Needed 40,000 times a year, this upper half of a motorcycle servo's case holds the ends of two Bowden sheaths, the output's upper bearing and the gear works, in spray and at 80 °C. From the output axis, with the lower half's joint at z = 57 mm, it takes a 12 × 8 mm bush at z = 60.2 under an 8 × 1.5 O-ring and a 14 mm washer, clears a 30.1 mm wheel up to z = 62.7, which is hollow, 22 mm across, above z = 59.4, an 18.8 mm wheel about (30.6, 8.5) up to z = 58.7 and a pulley from z = 72.1, and steadies 2 mm pins at (31.6, -3.0) and (30.6, 8.5) up to z = 61.3 and a 3 mm pin at (15.1, 9.8) up to 64.8. The 6 mm ferrules arrive from +x at y = ±8.7, z = 76.5 and push with up to 280 N; a carrier meets it at z = 50 at (9, -16.5), (-6.2, 16.7), (27.6, 21) and (39, -11.9), 4 mm case screws pass at (-15, ±17.3), (39, -19.7) and (37.4, 24.5), and an M5 frame screw at (20, 34).

The sheath's push sets the shape on top. Each ferrule sits in a 6.3 mm seat, 10 mm deep, in a block 8.6 mm wide at its foot, and a web ties the two blocks. A window under each seat cores out the thick plastic. Beside it the stress at 280 N is about 17 MPa, which glass-filled PBT bears when hot. A slot from above lets the wire in.

The part is injection moulded. Seats and windows point toward +x, so one slide forms them all; the rest draws along z.

The bush is pressed into an 11.94 mm seat against a shoulder, with the O-ring's gland above it. Ribs tie the seat's tube to the boss. The pins slip into blind sockets with 0.12 mm of play, so no hole lets water in. Four posts reach down to the carrier. A lip and a groove, 1.5 × 1.4 mm, locate the lower half and its seal. The eye's 7 mm hole takes a steel sleeve, which spares the plastic the M5 screw's clamp force.

The part in build123d (millimetres):

```python
"""Cover."""

import math
from collections import namedtuple
from functools import cache
from build123d import *

def polar(radius, angle, centre=(0, 0)):
    return centre[0] + radius * math.cos(math.radians(angle)), centre[1] + radius * math.sin(math.radians(angle))


def lean(angle):
    return math.tan(math.radians(angle))


def bearing(start, end):
    return math.degrees(math.atan2(end[1] - start[1], end[0] - start[0]))


DRAFT = 1
PIN_DRAFT = 0.5
LEAD_IN = 0.3
WALL, FLOOR = 2.3, 2
Z_JOINT = 57
Z_EAR = 60
Z_TOP = 66
Z_BOSS = 71
Z_CEILING = Z_TOP - FLOOR
X_LEFT, X_RIGHT, Y_SIDE, CORNER_R = -19.8, 44.3, 22.8, 4.8
Y_REAR, REAR_STEP = 26.5, (3, 13)  # the rear wall steps out round the third gear
RIGHT_BEND_Y = 14.6
MOTOR_AT = polar(24, -20)
BULGE_R = 18
COLUMN_R, COLUMN_INSIDE_R = 5.3, 5
LEFT_SCREW, FRONT_SCREW, REAR_SCREW = (-15, 17.3), (X_RIGHT - COLUMN_R, -19.7), (37.4, 24.5)
CASE_SCREWS = [(LEFT_SCREW[0], -LEFT_SCREW[1]), FRONT_SCREW, REAR_SCREW, LEFT_SCREW]
CASE_CLEAR_D = 4.5
RIB_X, RIB_W = 45.6, 18.4  # the wall is thicker where the wires leave
DOME_EDGE, EAR_EDGE = 2.5, 0.8
LEFT_NOTCH_X, LEFT_NOTCH_Y, LEFT_NOTCH_R = -9.6, (9.8, 12), 6.5
RIGHT_NOTCH_X, RIGHT_NOTCH_Y, RIGHT_NOTCH_R = 32.3, (-12.4, 18.8), 6
BOSS_R, BOSS_TAPER, BOSS_EDGE, BOSS_BLEND = 13.4, 10, 0.8, 0.5
BOSS_RIBS = (0, 60, 120)
HOLDER_X, HOLDER_Y, HOLDER_W, Z_HOLDER = 30.2, 8.7, 8.6, 80.3
X_SEAT = X_RIGHT + 0.4  # the holders stand a little proud of the screw ears
Z_CABLE = 76.5
SEAT_D, SEAT_DEPTH = 6.3, 10  # for the 6 mm ferrule of a Bowden sheath
WIRE_SLOT, WIRE_SLOT_DEPTH = 1.8, 5.8  # for 1.5 mm inner wire
WINDOW_W, WINDOW_H, WINDOW_DEPTH, Z_WINDOW = 3.3, 4.5, 11.5, 68.4
WEB_X, WEB_T, WEB_BLEND, Z_WEB = 37.5, 3, 2, 78.3
TAG_X, TAG_W, TAG_H = 25.2, 4.6, 0.3  # raised frames for the cables' numbers
DIMPLE_X, DIMPLE_D = 17.8, 1.4
EYE_AT, EYE_R, EYE_EDGE, Z_EYE = (20, 34), 5.5, 0.8, 63
EYE_HOLE, EYE_RIB_X, EYE_RIB_T = 7, 4.8, 2  # two ribs tie the eye to the wall
LIP_T, LIP_H, LIP_PLAY = 1, 2, 0.15
GROOVE_W = 1.5
GROOVE_H = 1.4
SHIFT = 0.2
Stage = namedtuple("Stage", "module pinion wheel face pinion_d pinion_thinning wheel_thinning")
FIRST = Stage(0.4, 10, 42, 2.2, 4.9, 0.04, 0.04)
SECOND = Stage(0.5, 10, 36, 4, 6.1, 0.05, 0.05)
THIRD = Stage(0.6, 10, 42, 5, 7.3, 0.06, 0.06)
LAST = Stage(0.8, 9, 36, 8, 8.9, 0.16, 0)


def centres(stage):
    return stage.module * (stage.pinion + stage.wheel) / 2


def tip_r(stage):
    return stage.module * (stage.wheel / 2 + 1 - SHIFT)


AXIS = (0, 0)
FIRST_AT, THIRD_AT = polar(centres(FIRST), 30, MOTOR_AT), polar(centres(LAST), 33)
SPAN = math.dist(THIRD_AT, FIRST_AT)
SECOND_AT = polar(centres(THIRD), bearing(THIRD_AT, FIRST_AT) + math.degrees(math.acos((SPAN**2 + centres(THIRD)**2 - centres(SECOND)**2) / (2 * SPAN * centres(THIRD)))), THIRD_AT)
LEVEL_GAP, END_PLAY, WHEEL_PLAY = 0.8, 0.15, 0.6
Z_CARRIER, CARRIER_T = 43.5, 1.8
Z_DECK = Z_CARRIER + CARRIER_T
Z_FIRST = Z_DECK + 0.6
Z_THIRD = Z_FIRST + FIRST.face + LEVEL_GAP
Z_OUTPUT = Z_THIRD + THIRD.face + LEVEL_GAP
Z_SECOND = Z_OUTPUT + SECOND.face  # the second gear hangs from this face, its pinion down
GEAR_HUB_H = 0.3
STEM_HOLLOW_H = 3.5
FIRST_GEAR_L = Z_SECOND + GEAR_HUB_H - Z_FIRST
THIRD_PINION_L = THIRD.face + LEVEL_GAP + LAST.face
PIN_D, PIN_L, THIRD_PIN_D, THIRD_PIN_L = 2, 15.8, 3, 19.8  # the pins are needle rollers to ISO 3096, which are never longer than their size
PIN_ROOM, SOCKET_FLOOR = 0.4, 0.8  # the room over each pin's end, and the cover's skin over the third pin
PIN_SLIP = 0.12
Pin = namedtuple("Pin", "at d length z boss_r low high")
PINS = [
    Pin(FIRST_AT, PIN_D, PIN_L, Z_DECK + 0.2, 1.9, Z_FIRST + STEM_HOLLOW_H, Z_FIRST + FIRST_GEAR_L + GEAR_HUB_H),
    Pin(SECOND_AT, PIN_D, PIN_L, Z_DECK + 0.2, 2.1, Z_THIRD - GEAR_HUB_H, Z_SECOND),
    Pin(THIRD_AT, THIRD_PIN_D, THIRD_PIN_L, Z_TOP - SOCKET_FLOOR - PIN_ROOM - THIRD_PIN_L, 3.2, Z_THIRD, Z_THIRD + THIRD_PINION_L),
]
RIB_T = 1.2
BRACE_T = 2
POSTS = [(9, -16.5), (-6.2, 16.7), (27.6, 21), (39, -11.9)]  # the first locates the carrier and the second, in a slot, clocks it; the motor hangs between the first and the last
POST_R = 2.2
Z_POST = 50
POST_PILOT_D = 1.8
CARRIER_SCREW_L = 13
BUSH_D, BUSH_L, BUSH_SEAT_D, Z_BUSH = 12, 8, 11.94, 60.2  # pressed against a shoulder, and shut in by the lower shim
WASHER_D = 14
GLAND_D = 10.3
GLAND_H = 2.2
Z_GLAND = Z_BUSH + BUSH_L
Z_RECESS = Z_GLAND + GLAND_H
BOTTOM, TOP = (Align.CENTER, Align.CENTER, Align.MIN), (Align.CENTER, Align.CENTER, Align.MAX)


def place(at, z, turn=0, flip=False):
    return Location((*at, z), (0, 0, turn)) * Rot(180 * flip, 0, 0)


def round_corners(sketch, corners):
    for x, y, radius in corners:
        if radius:
            fillet(sketch.vertices().sort_by_distance((x, y, 0))[0], radius)


def rounded_polygon(*corners):
    """Corners (x, y, radius), counter-clockwise."""
    with BuildSketch() as outline:
        Polygon(*[corner[:2] for corner in corners], align=None)
        round_corners(outline, corners)
    return outline.sketch


def disc(radius, centre=(0, 0)):
    with BuildSketch() as outline:
        with Locations(centre):
            Circle(radius)
    return outline.sketch


def bar(start, end, width):
    with BuildSketch() as outline:
        with Locations(((start[0] + end[0]) / 2, (start[1] + end[1]) / 2)):
            Rectangle(math.dist(start, end), width, rotation=bearing(start, end))
    return outline.sketch


def grown(outline, amount):
    """An outline of lines and arcs, offset outward by that much."""
    edges = outline.wire().order_edges()
    turning = sum((edge @ 0).cross(edge @ 1).Z for edge in edges)

    def normal(edge, along):
        return (edge % along).cross(Vector(0, 0, math.copysign(1, turning)))

    corners = []
    for before, edge in zip([edges[-1], *edges], edges):
        first, second = normal(before, 1), normal(edge, 0)
        corners.append(edge @ 0 + (first + second) * (amount / (1 + first.dot(second))))
    with BuildSketch() as result:
        with BuildLine():
            for edge, start, end in zip(edges, corners, corners[1:] + corners[:1]):
                if edge.geom_type == GeomType.LINE:
                    Line(start, end)
                else:
                    ThreePointArc(start, edge @ 0.5 + normal(edge, 0.5) * amount, end)
        make_face()
    return result.sketch


def drafted(outline, z0, z1, edge=0, angle=DRAFT):
    """The outline at z0, drawn to z1 with walls that lean in, and its far edge rounded."""
    way = math.copysign(1, z1 - z0)
    with BuildPart() as prism:
        extrude(Pos(0, 0, z0) * outline, abs(z1 - z0), dir=(0, 0, way))
        if angle:
            draft([face for face in prism.faces() if abs(face.normal_at().Z) < 0.5], Plane((0, 0, z0), z_dir=(0, 0, way)), angle)
        if edge:
            fillet(prism.faces().sort_by(Axis.Z, reverse=way < 0)[-1].edges(), edge)
    return prism.part


def post(radius, centre, z_tip, z_root):
    """A round boss or core pin with that radius at its tip."""
    return drafted(disc(radius, centre), z_tip, z_root, angle=-PIN_DRAFT)


def lead_in(diameter, centre, z, way=1, size=LEAD_IN):
    """The chamfer at the mouth of a hole that opens at z, upward or downward."""
    with BuildPart() as cone:
        with Locations(Plane((*centre, z), z_dir=(0, 0, way))):
            Cone(diameter / 2 - size, diameter / 2 + size, 2 * size, align=TOP)
    return cone.part


def turned(*corners):
    """A body of revolution about z from corners (r, z, radius)."""
    with BuildPart() as body:
        revolve(Plane.XZ * rounded_polygon(*corners), Axis.Z)
    return body.part


@cache
def wall_outline():
    with BuildSketch() as outline:
        add(rounded_polygon(
            (X_LEFT, -Y_SIDE, CORNER_R), (MOTOR_AT[0], -Y_SIDE, 0), (MOTOR_AT[0], FRONT_SCREW[1], 0), (X_RIGHT, FRONT_SCREW[1], 0),
            (X_RIGHT, RIGHT_BEND_Y, 15), (*polar(COLUMN_R - 0.3, 0, REAR_SCREW), 0), (REAR_SCREW[0], Y_REAR, 0),
            (REAR_STEP[1], Y_REAR, 15), (REAR_STEP[0], Y_SIDE, 15), (X_LEFT, Y_SIDE, CORNER_R)))
        add(disc(BULGE_R, MOTOR_AT))
        round_corners(outline, [(*polar(BULGE_R, -126, MOTOR_AT), 0.6), (*polar(BULGE_R, -40, MOTOR_AT), 0.6)])
    return outline.sketch


@cache
def case_outline():
    with BuildSketch() as outline:
        add(wall_outline())
        with Locations(FRONT_SCREW, REAR_SCREW):
            Circle(COLUMN_R)
        round_corners(outline, [(*polar(COLUMN_R, -155, FRONT_SCREW), 1), (*polar(COLUMN_R, 160, REAR_SCREW), 1), (*polar(COLUMN_R, -5, REAR_SCREW), 3)])
    return outline.sketch


@cache
def room_outline():
    """The inside of the housing: it passes the screw columns on their inner side, and so does the seal."""
    with BuildSketch() as outline:
        add(grown(wall_outline(), -WALL))
        with Locations(*CASE_SCREWS):
            Circle(COLUMN_INSIDE_R, mode=Mode.SUBTRACT)
        fillet([corner for corner in outline.vertices() if any(math.dist((corner.X, corner.Y), at) < COLUMN_INSIDE_R + 0.01 for at in CASE_SCREWS)], 1.6)
    return outline.sketch


@cache
def dome_outline():
    """The raised part of the cover, notched for the four screw heads."""
    far, mouth = 60, DOME_EDGE + 0.5
    left = rounded_polygon((X_LEFT - 1, LEFT_NOTCH_Y[0], 0), (LEFT_NOTCH_X, LEFT_NOTCH_Y[1], LEFT_NOTCH_R), (LEFT_NOTCH_X, far, 0), (X_LEFT - 1, far, 0))
    front = rounded_polygon((RIGHT_NOTCH_X, -far, 0), (far, -far, 0), (far, RIGHT_NOTCH_Y[0], 0), (RIGHT_NOTCH_X, RIGHT_NOTCH_Y[0], RIGHT_NOTCH_R))
    rear = rounded_polygon((RIGHT_NOTCH_X, RIGHT_NOTCH_Y[1], RIGHT_NOTCH_R - 1.5), (far, RIGHT_NOTCH_Y[1], 0), (far, far, 0), (RIGHT_NOTCH_X, far, 0))
    with BuildSketch() as outline:
        add(wall_outline())
        add([left, left.mirror(Plane.XZ), front, rear], mode=Mode.SUBTRACT)
        for side in (-1, 1):
            round_corners(outline, [(LEFT_NOTCH_X, side * Y_SIDE, mouth), (X_LEFT, side * LEFT_NOTCH_Y[0], mouth)])
        round_corners(outline, [(RIGHT_NOTCH_X, -Y_SIDE, mouth), (RIGHT_NOTCH_X, Y_REAR, mouth), *[(X_RIGHT, y, mouth) for y in RIGHT_NOTCH_Y]])
    return outline.sketch


def seal_band(width):
    with BuildSketch() as band:
        add(grown(room_outline(), (GROOVE_W + width) / 2))
        add(grown(room_outline(), (GROOVE_W - width) / 2) if width < GROOVE_W else room_outline(), mode=Mode.SUBTRACT)
    return band.sketch


def holder(y):
    """One cable holder, before its seat, window and slot."""
    front, back = y - HOLDER_W / 2, y + HOLDER_W / 2
    with BuildPart() as block:
        add(drafted(rounded_polygon((HOLDER_X, front, 0), (X_SEAT, front, 0), (X_SEAT, back, 0), (HOLDER_X, back, 0)), Z_JOINT, Z_HOLDER))
        fillet(block.faces().sort_by(Axis.Z)[-1].edges().filter_by(Axis.X), 1.3)
        fillet([edge for edge in block.faces().sort_by(Axis.X)[0].edges() if edge.center().Z > Z_EAR], 0.6)
    return block.part


def holder_web():
    """Ties the two holders, and blends into each."""
    reach = HOLDER_Y - HOLDER_W / 2 + 0.3
    with BuildSketch() as web:
        with Locations((WEB_X, 0)):
            Rectangle(WEB_T + 2 * WEB_BLEND, 2 * reach + 2)
            with GridLocations(WEB_T + 3 * WEB_BLEND, 0, 2, 1):
                RectangleRounded(3 * WEB_BLEND, 2 * reach, WEB_BLEND + 0.2, mode=Mode.SUBTRACT)
    return drafted(web.sketch, Z_CEILING, Z_WEB)


def carrier_posts():
    """The last one stands half under a screw's notch, and ends there in the wall."""
    with BuildPart() as posts:
        with Locations(*[place((x, y), Z_POST, math.copysign(90, y)) for x, y in POSTS]):
            Cone(POST_R, POST_R + lean(PIN_DRAFT) * (Z_CEILING - Z_POST), Z_CEILING - Z_POST, align=BOTTOM)
        with Locations((POSTS[3][0], RIGHT_NOTCH_Y[0] + FLOOR / 2, Z_EAR - 0.5)):
            Box(4 * POST_R, 4 * POST_R, Z_TOP - Z_JOINT, align=(Align.CENTER, Align.MAX, Align.MIN), mode=Mode.SUBTRACT)
    return posts.part


def wheel_room(stage, at):
    return drafted(disc(tip_r(stage) + WHEEL_PLAY, at), Z_CEILING, Z_JOINT - LIP_H, angle=-PIN_DRAFT)


def holder_cores(reach=1):
    """The sheath seats and the windows under them, all drawn toward +x."""
    with BuildPart() as cores:
        for y in (-HOLDER_Y, HOLDER_Y):
            with Locations(Plane.YZ.offset(X_SEAT).location):
                add(drafted(disc(SEAT_D / 2 - 0.1, (y, Z_CABLE)), -SEAT_DEPTH, reach, angle=-PIN_DRAFT))
                add(drafted(bar((y, Z_WINDOW - WINDOW_H / 2 + 0.1), (y, Z_WINDOW + WINDOW_H / 2 - 0.1), WINDOW_W - 0.2), -WINDOW_DEPTH, reach, angle=-PIN_DRAFT))
    return cores.part


@cache
def cover_room():
    """The inside of the cover, less the bush's tube and its ribs."""
    lip = grown(room_outline(), -LIP_PLAY - LIP_T)
    tube_r = BUSH_D / 2 + FLOOR
    with BuildPart() as room:
        add(drafted(lip, Z_JOINT - LIP_H, Z_CEILING))
        add(drafted(grown(dome_outline(), -FLOOR), Z_JOINT, Z_CEILING), mode=Mode.INTERSECT)
        add(drafted(lip, Z_JOINT - LIP_H, Z_JOINT))
        add([wheel_room(LAST, AXIS), wheel_room(SECOND, SECOND_AT)])
        add(drafted(disc(BOSS_R - WALL), Z_CEILING, Z_BOSS - FLOOR, 0.5, BOSS_TAPER - 3))
        add(drafted(disc(tube_r), Z_BUSH + 0.2, Z_BOSS, angle=-DRAFT), mode=Mode.SUBTRACT)
        for angle in BOSS_RIBS:  # ribs between the bush's tube and the boss
            add(drafted(bar(polar(-BOSS_R, angle), polar(BOSS_R, angle), RIB_T), Z_CEILING, Z_BOSS, angle=-PIN_DRAFT), mode=Mode.SUBTRACT)
    return room.part


@cache
def make_cover():
    with BuildPart() as cover:
        add(drafted(case_outline(), Z_JOINT, Z_EAR, EAR_EDGE))
        add(drafted(dome_outline(), Z_JOINT, Z_TOP, DOME_EDGE))
        add(turned((0, Z_CEILING, 0), (BOSS_R + 0.6, Z_CEILING, 0), (BOSS_R + 0.6, Z_TOP, 0), (BOSS_R, Z_TOP, BOSS_BLEND),
                   (BOSS_R - lean(BOSS_TAPER) * (Z_BOSS - Z_TOP), Z_BOSS, BOSS_EDGE), (0, Z_BOSS, 0)))
        add([holder(-HOLDER_Y), holder(HOLDER_Y), holder_web()])
        with BuildSketch(Plane.XZ):  # the rib of the cable trough runs out under the holders
            Polygon((X_RIGHT - 1, Z_JOINT), (RIB_X, Z_JOINT), (RIB_X - 0.05, Z_EAR - 1.2), (X_RIGHT - 1, Z_EAR + 1), align=None)
        extrude(amount=RIB_W / 2, both=True)
        x, y, lug = *EYE_AT, EYE_R + 0.4
        add(drafted(rounded_polygon((x - lug - 2, Y_REAR - 2, 0), (x + lug + 2, Y_REAR - 2, 0), (x + lug - 0.7, y + lug, 5.5), (x - lug + 0.7, y + lug, 5.5)), Z_JOINT, Z_EAR, 0.5))
        for side in (-1, 1):
            add(drafted(bar((x + side * EYE_RIB_X, Y_REAR - 1.5), (x + side * (EYE_RIB_X - 0.9), y - 1.5), EYE_RIB_T), Z_JOINT + 1, Z_EYE - EYE_EDGE - 0.1))
        add(drafted(disc(EYE_R, EYE_AT), Z_JOINT + 1, Z_EYE, EYE_EDGE))
        with BuildSketch(Plane.XY.offset(Z_TOP)):
            with Locations((TAG_X, -HOLDER_Y), (TAG_X, HOLDER_Y)):
                Rectangle(TAG_W, TAG_W)
                Rectangle(TAG_W - 1.2, TAG_W - 1.2, mode=Mode.SUBTRACT)
        extrude(amount=TAG_H)
        with Locations((DIMPLE_X, 0, Z_TOP)):
            Cone(DIMPLE_D / 2 - 0.1, DIMPLE_D / 2, 0.5, align=TOP, mode=Mode.SUBTRACT)
        # inside: lip, room, seal groove, posts for the carrier, bosses for the gear pins
        add(drafted(grown(room_outline(), -LIP_PLAY), Z_JOINT, Z_JOINT - LIP_H, angle=3))
        add(cover_room(), mode=Mode.SUBTRACT)
        extrude(Pos(0, 0, Z_JOINT) * seal_band(GROOVE_W), GROOVE_H, dir=(0, 0, 1), mode=Mode.SUBTRACT)
        add(carrier_posts())
        for x, y in POSTS[:2]:
            add(drafted(bar((x, y), (x, math.copysign(Y_SIDE - WALL - 0.6, y)), BRACE_T), Z_JOINT - LIP_H + 0.3, Z_CEILING, angle=-PIN_DRAFT))
        for pin in PINS:
            add(post(pin.boss_r + 0.15, pin.at, pin.high + END_PLAY, Z_CEILING) - wheel_room(LAST, AXIS))
            add(drafted(disc((pin.d + PIN_SLIP) / 2, pin.at), pin.high, pin.z + pin.length + PIN_ROOM, angle=0), mode=Mode.SUBTRACT)
            add(lead_in(pin.d + PIN_SLIP, pin.at, pin.high + END_PLAY, -1), mode=Mode.SUBTRACT)
        for at in POSTS:
            add(post(POST_PILOT_D / 2 - 0.08, at, Z_CARRIER + CARRIER_SCREW_L + 1.5, Z_POST), mode=Mode.SUBTRACT)
            add(lead_in(POST_PILOT_D, at, Z_POST, -1), mode=Mode.SUBTRACT)
        # the bore of the boss: bush seat with its lead-in, O-ring gland, recess for the washer
        add(turned((0, Z_BUSH, 0), (BUSH_SEAT_D / 2 + 0.4, Z_BUSH, 0), (BUSH_SEAT_D / 2, Z_BUSH + 0.7, 0), (BUSH_SEAT_D / 2, Z_GLAND, 0), (GLAND_D / 2, Z_GLAND, 0),
                   (GLAND_D / 2, Z_RECESS - 0.3, 0), (GLAND_D / 2 + 0.2, Z_RECESS, 0), (WASHER_D / 2 + 0.15, Z_RECESS, 0), (WASHER_D / 2 + 0.25, Z_BOSS, 0), (0, Z_BOSS, 0)), mode=Mode.SUBTRACT)
        add(holder_cores(), mode=Mode.SUBTRACT)
        for y in (-HOLDER_Y, HOLDER_Y):
            add(drafted(bar((HOLDER_X - 1, y), (X_SEAT + 1, y), WIRE_SLOT - 0.2), Z_HOLDER - WIRE_SLOT_DEPTH, Z_HOLDER, angle=-DRAFT), mode=Mode.SUBTRACT)
        for at in CASE_SCREWS:
            add(post(CASE_CLEAR_D / 2, at, Z_JOINT, Z_EAR), mode=Mode.SUBTRACT)
        add([drafted(disc(EYE_HOLE / 2, EYE_AT), Z_JOINT, Z_EYE, angle=0), lead_in(EYE_HOLE, EYE_AT, Z_EYE)], mode=Mode.SUBTRACT)
    return cover.part


result = make_cover()
```
